The propeller guards of an inspection drone are tied together in pairs, so that rock cannot enter between them. Design the bar that joins two guards along one side of the aircraft.
- It ends in two clips that face each other. Their sockets are 5.3 mm in bore and 10 mm deep, and the floors are 477 to 477.5 mm apart.
- The clips swivel a little, so take the ends as free to turn.
- A rock corner may push with 20 N at mid-span, as in a drift at 0.4 m/s; the bar must spring back straight. After a hit at 1 m/s it may stay bent and be replaced.
- No blade passes near mid-span, so up to 40 mm of bending is harmless there.
- At most 12 g, as it sits far from the centre.
- 24 a year.

Length and outside diameter follow from the sockets: 477 mm, and 5 mm with room for glue. Wall and alloy are mine to choose.

A solid 5 mm aluminium rod would weigh 26 g. A tube with a 0.5 mm wall weighs 9.5 g and keeps 59% of the rod's stiffness. Between the sockets 457 mm are free, so 20 N at the middle gives 20 x 457 / 4 = 2,285 N mm. Over the section's 7.2 mm³ that is 315 MPa. 6061 would stay bent, as it yields near 276 MPa; 7075 yields at about 480 MPa and springs back. The bar bends about 31 mm under that push.

It is stock tube, sawn square and anodised, without holes, since any hole would weaken so thin a wall.

The model, in CadQuery:

```python
"""Guard link."""

from math import cos, radians, sin
import cadquery as cq

MOTOR_R = 325
AZIMUTHS = (135, 225, 315, 45)  # front right, front left, rear left, rear right
SPINS = (1, -1, 1, -1)  # 1: anticlockwise from above
CANT = 3  # each motor is rolled about its arm, so that its thrust helps its drag torque in yaw
FOOT_D = 20
LEG_L = 168
FOOT_ROUND = 3
ARM_Z = (LEG_L - FOOT_ROUND) * cos(radians(CANT)) + (FOOT_D / 2 - FOOT_ROUND) * sin(radians(CANT)) + FOOT_ROUND
RIM_R = 208
RIM_W = 8
RIM_Z = 37
PAD_R = RIM_R + RIM_W / 2
PAD_AT = 15
LINK_D = 5
LINK_WALL = 0.5
CLIP_L = 19
CLIP_W = 9
CLIP_SOCKET = 10
CLIP_SCREW = 4


def polar(r, t, angle):
    """The point r along and t across a line at that angle."""
    c, s = cos(radians(angle)), sin(radians(angle))
    return (r * c - t * s, r * s + t * c)


def pad_place(side):
    """On a guard's pad: x outward through its screw, y along the link, toward the neighbouring guard for side 1 and away from it for side -1."""
    return cq.Location((0, 0, 0), (0, 0, 1), side * 45) * cq.Location((PAD_R, -side * PAD_AT, RIM_Z))


FRAME = cq.Location((0, 0, ARM_Z))
ARMS = [FRAME * cq.Location((0, 0, 0), (0, 0, 1), a) for a in AZIMUTHS]
TIPS = [arm * cq.Location((MOTOR_R, 0, 0), (1, 0, 0), spin * CANT) for arm, spin in zip(ARMS, SPINS)]


def clip_place(k, side):
    pad = cq.Plane(TIPS[k] * pad_place(side))
    along = cq.Vector(*polar(0, side, AZIMUTHS[k] + side * 45))
    out = pad.xDir
    out = (out - along * out.dot(along)).normalized()
    return cq.Plane(origin=pad.origin, xDir=out, normal=out.cross(along))


CLIPS = [clip_place((k + step) % 4, side) for k in range(4) for step, side in ((0, 1), (1, -1))]
SOCKET_FLOORS = [clip.toWorldCoords((CLIP_W / 2, CLIP_L - CLIP_SCREW - CLIP_SOCKET, 0)) for clip in CLIPS]
SPANS = [(a - b).Length for a, b in zip(SOCKET_FLOORS[::2], SOCKET_FLOORS[1::2])]
LINK_L = int(2 * SPANS[1]) / 2  # the cant parts the guards at nose and tail, and draws them together at the sides
d = LINK_D
wall = LINK_WALL
length = LINK_L

result = cq.Workplane("XY").circle(d / 2).circle(d / 2 - wall).extrude(length)
```
